- Job: hangs the floor pan and the battery tray of an indoor reception robot under its welded steel chassis.
- Above: 6 mm steel plates of the chassis, with their undersides 116 mm over the floor. The post is joined to them for good.
- Below: the pan's upper face, 20 mm over the floor. An M6 screw comes up from underneath on the post's axis. It reaches 9 mm past that face where it holds the pan alone, and 11 mm where it holds pan and tray.
- Load: 50 N of upward push when the robot is lifted by its skin; 70 N sideways at the lower end when it is bumped.
- Where the post holds pan and tray, its screw is undone whenever the battery is changed.
- Ten in each robot, 240 a year.

The two faces fix the length: 116 − 20 = 96 mm. What remains is a plain bar, so I saw it from 12 mm round S235, which welds to the plates without preparation.

A bump of 70 N bends it most at the weld: 70 × 96 = 6,720 N mm over a section modulus of 170 mm³ gives 40 MPa, far below the steel's 235.

The foot is tapped M6, with 15 mm of full thread. That takes the longer screw's 11 mm with room to spare, so one post serves both places. The wall round the thread is 3 mm. The hole is blind, so the end at the weld stays solid.

The part in CadQuery (millimetres):

```python
"""Tray post. It stands on its tapped foot: z = 0 is the pan's upper face, 20 over the floor."""

import math
import cadquery as cq


def tan(a):
    return math.tan(math.radians(a))


TAP_RUN_OUT = 0.7
RIM_Z = 20
TUBE_Z = 122
PLATE_T = 6
POST_D = 12


def tapped(d, depth):
    """A blind tapped hole: the thread, then the core hole and its point."""
    core, more = {3: 2.5, 4: 3.3, 5: 4.2, 6: 5, 8: 6.8}[d], TAP_RUN_OUT * d
    return (
        cq.Workplane("XZ")
        .polyline([
            (0, 0),
            (d / 2, 0),
            (d / 2, depth),
            (core / 2, depth),
            (core / 2, depth + more),
            (0, depth + more + core / 2 / tan(59)),
        ])
        .close()
        .revolve(360, (0, 0, 0), (0, 1, 0))
    )


POST_L, POST_THREAD = TUBE_Z - PLATE_T - RIM_Z, 15

post = (
    cq.Workplane("XY")
    .circle(POST_D / 2)
    .extrude(POST_L)
    .cut(tapped(6, POST_THREAD))
)

result = post
```
